Each motor of a spraying quadcopter needs a seat on its arm, a carbon tube 50 mm across that ends 56 mm beyond the rotor axis; the seat passes on 402 N of lift and 21 N m of torque at peak and sets the direction of thrust, outdoors and under daily washing. From the rotor axis and the tube's axis, the motor's flat base lies 30 mm up and has M5 threads at x = ±20, y = ±32 (x along the arm) and holes for 4 mm dowels at x = ±28, y = 0, which also enter the tube. A clamp half below the tube has clearance holes in line with the threads, and the motor controller's case starts 62 mm inboard of the rotor axis. The yearly need is 1,600.

The shape is the same all along the tube, so it is an extrusion: 6061-T6, 76 mm wide, sawn to 96 mm, drilled and reamed in a jig, tumbled and anodised. It runs from 40 mm inboard of the rotor axis to the tube's end. The length spreads the clamping force over the carbon.

Four M5 screws come up through the clamp half and the saddle into the motor, so one set holds motor and tube. Their 5.5 mm holes need no thread here. The saddle stops 1 mm above the tube's mid-plane, which leaves a slit, so the screws always grip the tube.

The clamp grips a round tube at any angle, so it does not set the direction of thrust. Two dowels, pressed into the 5 mm of metal above the tube, reach into tube and motor and fix the angle. A hollow chamber on each side removes weight and leaves about 3.5 mm round the tube and 3 mm outside.

The model, in build123d:

```python
"""Motor saddle."""

from build123d import *

CLEAR = {3: 3.4, 4: 4.5, 5: 5.5, 6: 6.6, 8: 8.4}  # clearance holes
LOCATOR_D = 4
DOWEL_PRESS = 0.03
TUBE_D = 50
TUBE_END = 56
SEAT_Z = 30
SLIT = 2
CLAMP_W = 76
CLAMP_SCREW_Y = 32
MOTOR_SCREW_X = 20
MOTOR_SADDLE = (-40, TUBE_END)
MOTOR_DOWELS = [(-28, 0), (28, 0)]
DOWN = (Align.CENTER, Align.CENTER, Align.MAX)


def at(point, way=(0, 0, 1)):
    """A place whose z points along way."""
    return Plane(point, z_dir=way).location


def lifted(points, z, way=1):
    return [at((x, y, z), (0, 0, way)) for x, y in points]


def drill(places, d, depth):
    with Locations(*places):
        Cylinder(d / 2, depth, align=DOWN, mode=Mode.SUBTRACT)


def both(half):
    return (-half, half)


def rounded(points):
    """A face from corners (x, y) or (x, y, radius)."""
    with BuildSketch() as outline:
        area = sum(a[0] * b[1] - a[1] * b[0] for a, b in zip(points, points[1:] + points[:1]))
        Polygon(*[p[:2] for p in points[::1 if area > 0 else -1]], align=None)
        for x, y, r in (p for p in points if len(p) == 3):
            fillet(outline.vertices().sort_by_distance((x, y, 0))[0], r)
    return outline.sketch


def saddle_section():
    with BuildSketch() as section:
        with Locations((0, (SEAT_Z + SLIT / 2) / 2)):
            RectangleRounded(CLAMP_W, SEAT_Z - SLIT / 2, 1.5)
        Circle(TUBE_D / 2, mode=Mode.SUBTRACT)
        for s in (-1, 1):
            add(rounded([(s * 35, 5, 1), (s * 35, SEAT_Z - 3.5, 1.5), (s * 14, SEAT_Z - 3.5, 0.8), (s * 24, 16, 8), (s * 28.5, 5, 1)]), mode=Mode.SUBTRACT)
    return section.sketch


MOTOR_SCREWS = [(x, y) for x in both(MOTOR_SCREW_X) for y in both(CLAMP_SCREW_Y)]


def length_of(section, span):
    with BuildPart() as bar:
        with BuildSketch(Plane.YZ.offset(span[0])):
            add(section)
        extrude(amount=span[1] - span[0])
    return bar.part


with BuildPart() as saddle:
    add(length_of(saddle_section(), MOTOR_SADDLE))
    drill(lifted(MOTOR_SCREWS, SEAT_Z), CLEAR[5], SEAT_Z)
    drill(lifted(MOTOR_DOWELS, SEAT_Z), LOCATOR_D - DOWEL_PRESS, SEAT_Z)

result = saddle.part
```
